This part carries the right front wheel of a driverless parcel vehicle and turns it for steering; 100 are needed a year, for roads with salt and spray. Measured outboard, rearward and up from the point on the wheel's axis straight over the lower ball, it takes a 25 mm spindle on that axis, squared at 33 out; a vertical 18 mm spigot at 0, 0, flush at -49.2; the upper ball's M10 bolt at -15, 12, seated on top at 65.2; the tie rod's M10 bolt at -38, 112, seated from below at 57.2; and two M8 caliper bolts at 33, -49, ±13. The tie rod pushes across with up to 2,800 N, and in a slide the road, 65 out and 197 down, pushes 2,340 N up and 1,640 N inward.

Two level seats and one upright one suggest a C, so I bend it from 8 mm S355 plate with a 15 mm inside radius. The steering arm is part of the upper flange and the caliper's tab is part of the web, so neither needs a weld.

The slide decides the steel. Just below the caliper tab the web is 52 mm wide, and the forces at the lower ball bend it with about 149 N·m: 149,000 / 555 mm³ = 268 MPa. S235 would yield.

The tie rod decides the upper web. It twists it with 2,800 N x 102 mm = 286 N·m. I widen the web rearward to 72 mm, which gives about 199 MPa in shear. That is just under the yield of about 205, so the peak load is to be tested; at 52 mm it would be about 309.

Holes that locate a neighbour are drilled after bending: the bends' scatter would shift them against each other, and the 18 mm hole ends only 1 mm from the lower bend, which would pull it oval.

The part in CadQuery (millimetres):

```python
"""Right knuckle."""

import cadquery as cq

BALL_W = 25.6
AXLE_Z = 197
JOURNAL_D = 25
CALIPER_BOLTS = ((49, 13), (49, -13))
KINGPIN_X = 320
WISHBONE_Z = (135, 277)
UPPER_BALL = (-15, 12)  # from the lower one: 6 degrees of kingpin inclination and 5 of caster
BALL_WASHER = 2  # under the upper ball: at full bump and lock its eye clears the steering arm
KNUCKLE_X, KNUCKLE_T, STEERING_ARM = 345, 8, (-38, 112)  # 30 degrees of lock inside and 24 outside
KNUCKLE_HALF, KNUCKLE_BACK, KNUCKLE_FLARE, ARM_ROOT_R = 26, 46, (-18, 10), 10  # the web widens toward the steering arm, whose torque it carries
TAPER_SPIGOT_D = 18
WEB_OUT = KNUCKLE_X + KNUCKLE_T


def folded(web, low, high, tip, t, r):
    """The section of bent sheet. r is the inside radius."""
    out = r + t
    return (
        cq.Workplane("XZ")
        .moveTo(-18, low)
        .hLineTo(web - out)
        .tangentArcPoint((web, low + out), relative=False)
        .vLineTo(high - out)
        .tangentArcPoint((web - out, high), relative=False)
        .hLineTo(tip)
        .vLineTo(high - t)
        .hLineTo(web - out)
        .tangentArcPoint((web - t, high - out), relative=False)
        .vLineTo(low + out)
        .tangentArcPoint((web - out, low + t), relative=False)
        .hLineTo(-18)
        .close()
    )


def knuckle_holes():
    """For the taper seat, the upper ball and the tie rod: x, y, the outside of their flange, and the diameter."""
    low, high = WISHBONE_Z[0] + BALL_W / 2 - AXLE_Z, WISHBONE_Z[1] - BALL_W / 2 - BALL_WASHER - AXLE_Z
    return (0, 0, low, TAPER_SPIGOT_D), (*UPPER_BALL, high, 10.2), (*STEERING_ARM, high, 10.2)


def knuckle():
    """The origin is on the spindle's axis, over the lower ball."""
    web, ((_, _, low, _), _, (x, y, high, _)), tip = WEB_OUT - KINGPIN_X, knuckle_holes(), UPPER_BALL[0] - 14
    section, root = (web, low, high, tip, KNUCKLE_T, 15), 9.5

    flare = (
        cq.Workplane("YZ", origin=(root, 0, 0))
        .polyline([(0, low), (KNUCKLE_HALF, low), (KNUCKLE_HALF, KNUCKLE_FLARE[0]), (KNUCKLE_BACK, KNUCKLE_FLARE[1]), (KNUCKLE_BACK, high), (0, high)])
        .close()
        .extrude(web - root)
        .edges("|X")
        .filter(lambda e: low + 1 < e.Center().z < high - 1)
        .fillet(20)
        .intersect(folded(*section).extrude(-KNUCKLE_BACK))
    )

    arm = (
        cq.Workplane("XY", origin=(0, 0, high - KNUCKLE_T))
        .polyline([(tip, 0), (root, 0), (root, KNUCKLE_BACK), (2, KNUCKLE_BACK), (x + 11, y + 14), (x - 15, y + 14), (-24, 45), (tip, 16)])
        .close()
        .extrude(KNUCKLE_T)
    )
    for u, v, r in ((2, KNUCKLE_BACK, ARM_ROOT_R), (x + 11, y + 14, 12), (x - 15, y + 14, 12), (-24, 45, 30), (tip, 16, 12)):
        arm = arm.edges(cq.selectors.NearestToPointSelector((u, v, high - KNUCKLE_T / 2))).fillet(r)

    caliper_tab = (
        cq.Workplane("YZ", origin=(web - KNUCKLE_T, 0, 0))
        .center(-31, 0)
        .rect(62, 48)
        .extrude(KNUCKLE_T)
        .edges("|X")
        .fillet(10)
    )

    body = (
        folded(*section)
        .extrude(KNUCKLE_HALF, both=True)
        .edges("|Z")
        .filter(lambda e: e.Center().x < 0)
        .fillet(12)
        .union(flare)
        .union(arm)
        .union(caliper_tab)
    )
    for u, v, z, d in knuckle_holes():
        body = body.cut(cq.Workplane("XY").center(u, v).circle(d / 2).extrude(z))
    return (
        body
        .cut(cq.Workplane("YZ").circle(JOURNAL_D / 2).extrude(50))
        .cut(cq.Workplane("YZ").pushPoints([(-u, v) for u, v in CALIPER_BOLTS]).circle(9 / 2).extrude(50))
    )


result = knuckle().mirror("YZ")
```
